Each load wheel runs on two 6310 ball bearings, 50 × 110 × 27 mm, on a fixed 50 mm axle. In the hub, their outer rings rest against shoulders 26 mm apart. A screw through the axle clamps the inner rings in one stack with about 80 kN.

Something must carry that clamping force from one inner ring to the other without squeezing the balls. The hub turns round it, with a bore of 98 mm between the bearings. The bearings are sealed, and the space is dry. The wheel carries 25 kN, but this part sees only the clamping force. Two wheels a truck, 300 pieces a year.

The length is what matters here. If the part were shorter than the 26 mm between the hub's shoulders, tightening the screw would push the inner rings together and load the balls sideways. A nominal length of 26 mm would leave nothing for tolerance: at the ± 0.2 mm usual for a plain turned length, the part could come out 0.2 mm short and do just that. So it is made 26.05 to 26.10 mm long, and drawn at the middle of that, 26.075 mm. The hub's designer is asked to hold the shoulders to 26 ± 0.05 mm. The spacer is then never the shorter, and at most 0.15 mm the longer. The second bearing must therefore be pressed in by both rings together, and only until its inner ring meets the spacer. Its outer ring then stays up to 0.15 mm off its shoulder, which does no harm; forced on to the shoulder, it would load the balls from the other side. Both ends are faced after parting off to keep them square and to length.

A plain ring turned from C45 tube is enough. The bore is 50.2 mm, so it slides onto the axle but stays centred. The outside is 62 mm: it bears on the inner rings' end faces and stays well away from the seals and the turning hub.

A 6310's inner ring has a 2 mm corner radius at the bore, so the two touch from 54 to 61 mm: about 630 mm², on which 80 kN presses with 127 MPa. C45 carries that without hardening. Chamfers of 0.5 mm keep burrs off the bearing faces.

The model, in FreeCAD:

```python
"""Hub spacer."""

import FreeCAD as App
import Part
from FreeCAD import Vector

AXLE_D = 50
HUB_W = 80
LOAD_BEARING = (50, 110, 27)  # 6310-2RS C3
HUB_SPACER_OVER = 0.075  # beyond the 26 between the hub's shoulders: made 26.05 to 26.10 long, drawn at the middle size


def turned(section):
    """A half section (radius, height) swept round the upright axis."""
    points = [Vector(r, 0, z) for r, z in section]
    face = Part.Face(Part.makePolygon(points + points[:1]))
    return face.revolve(Vector(0, 0, 0), Vector(0, 0, 1), 360)


def sleeve(bore, d, z0, z1, c=0.5):
    """The half section of a plain ring with broken edges."""
    a, b = bore / 2, d / 2
    return [(a, z0 + c), (a + c, z0), (b - c, z0), (b, z0 + c), (b, z1 - c), (b - c, z1), (a + c, z1), (a, z1 - c)]


HUB_SPACER_SECTION = sleeve(AXLE_D + 0.2, 62, 0, HUB_W - 2 * LOAD_BEARING[2] + HUB_SPACER_OVER)

result = turned(HUB_SPACER_SECTION)
Part.show(result)
```
